- One of two side plates that hold a small video camera in the nose of a racing quadcopter. The same piece should serve left and right.
- Datum: the camera's pivot axis, dropped onto the upper face of the frame's lower plate. Forward is negative.
- Pivot: 17.7 mm up. The camera is 20 mm wide, with M2 threads 3.5 mm deep at the pivot and 6 mm below it. The screws are M2 x 5.
- Tilt: from level to at least 40° up, set by hand, with a stop at each end.
- Lower plate and top plate are 2 mm thick and held 28 mm apart by standoffs. Each has two round-ended slots for each side plate, 5.9 x 2.2 mm, centred at -6.7 and +17.8 mm.
- Room: between standoffs, from -11.3 to +23.9 mm. A soft guard's sleeve round the rear standoff reaches forward to +22.2 mm.
- Load: a 6.5 g camera in a 100 g shock, 3.2 N on each plate.
- 600 a year, used outdoors.

With 3.2 N on a 2.2 mm hole, a 2 mm phenolic sheet is ample, and it leaves 3 mm of each screw in the camera. The plate is routed flat and has no handed features.

Two tabs at the top and two at the bottom, 4.4 mm wide, enter the slots and end flush with the outer faces. The round slot ends locate the tab corners, so the slots need no square corners. Round reliefs of 0.8 mm radius beside each tab let the cutter finish the shoulders.

The shoulders are 28.08 mm apart, 0.08 mm more than the standoffs, so at these sizes the top plate clamps the plate and it can't rattle. Routing and standoffs each vary by about 0.1 mm, which can use up that grip. So measure each batch of standoffs, and adjust the cutter's offset on a first plate until its shoulders are 0.08 mm further apart than the standoffs are long.

The upper screw is the pivot. The lower one runs in an arc slot of 6 mm radius, whose ends stop the camera at 0 and 45°. Tightening the screws pulls the plates onto the camera and holds the angle. A window behind the pivot saves weight, and a narrow upright slot lies ahead of it.

The model, in OpenSCAD:

```openscad
// Camera plate.

$fn = 96;

LONG_POST = 28;
TOP_T = 2;
SIDE_T = 2;
ARM_Z = 5;
TOP_Z = ARM_Z + LONG_POST;
M2_HOLE = 2.2;
PIVOT_Y = -59.3;
PIVOT_Z = 22.7;
TILT_MAX = 45;
CLAMP_DROP = 6;
TAB_YS = [-66, -41.5];
TAB_W = 4.4;
SHOULDER_GRIP = 0.04;  // at each end the plates are so much taller than the standoffs, and the top plate clamps them
SIDE_FRONT = -70.2;
SIDE_BACK = -37.6;
SIDE_SLOT = [-67.1, 21, 11, 2.4];  // y, z, length, width
SIDE_WINDOW = [[-50, 12], [-41.5, 10], [-41.5, 28], [-50, 26]];
WINDOW_R = 1.5;

// A closed face through the points, with its corners rounded.
module outline(points, r) {
    offset(r = r) offset(delta = -r) polygon(points);
}

module slot(length, width) {
    hull()
        for (way = [1, -1])
            translate([0, way * (length - width) / 2]) circle(d = width);
}

// A round-ended slot along an arc about the origin, from angle a to angle b.
module slot_arc(r, a, b, width) {
    n = 48;
    w = width / 2;
    function polar(r, t) = r * [cos(t), sin(t)];
    polygon(concat(
        [for (i = [0:n]) polar(r + w, a + (b - a) * i / n)],
        [for (i = [1:n - 1]) polar(r, b) + polar(w, b + 180 * i / n)],
        [for (i = [0:n]) polar(r - w, b + (a - b) * i / n)],
        [for (i = [1:n - 1]) polar(r, a) + polar(w, a + 180 + 180 * i / n)]
    ));
}

// Lies flat: X runs backward along the quadcopter and Y runs up; the names above call these Y and Z. The brief's datum is at X -59.3, Y 5.
module camera_plate() {
    low = ARM_Z - SHOULDER_GRIP;
    high = TOP_Z + SHOULDER_GRIP;
    tab_h = LONG_POST + 2 * TOP_T;

    linear_extrude(height = SIDE_T)
        difference() {
            union() {
                outline([[SIDE_FRONT, low], [SIDE_BACK, low], [SIDE_BACK, high], [SIDE_FRONT, high]], 0.5);
                for (y = TAB_YS)
                    translate([y, (low + high) / 2])
                        offset(r = 0.4) square([TAB_W - 0.8, tab_h - 0.8], center = true);
            }

            // reliefs at the roots of the tabs, for the cutter
            for (y = TAB_YS, way = [1, -1], z = [low, high])
                translate([y + way * (TAB_W / 2 + 0.8), z]) circle(r = 0.8);

            translate([SIDE_SLOT[0], SIDE_SLOT[1]]) slot(SIDE_SLOT[2], SIDE_SLOT[3]);

            outline(SIDE_WINDOW, WINDOW_R);

            translate([PIVOT_Y, PIVOT_Z]) {
                // the ends of this slot stop the camera's tilt
                spare = (M2_HOLE - 2) / 2 / CLAMP_DROP * 180 / PI;
                slot_arc(CLAMP_DROP, 270 - TILT_MAX + spare, 270 - spare, M2_HOLE);

                circle(d = M2_HOLE);
            }
        }
}

camera_plate();
```
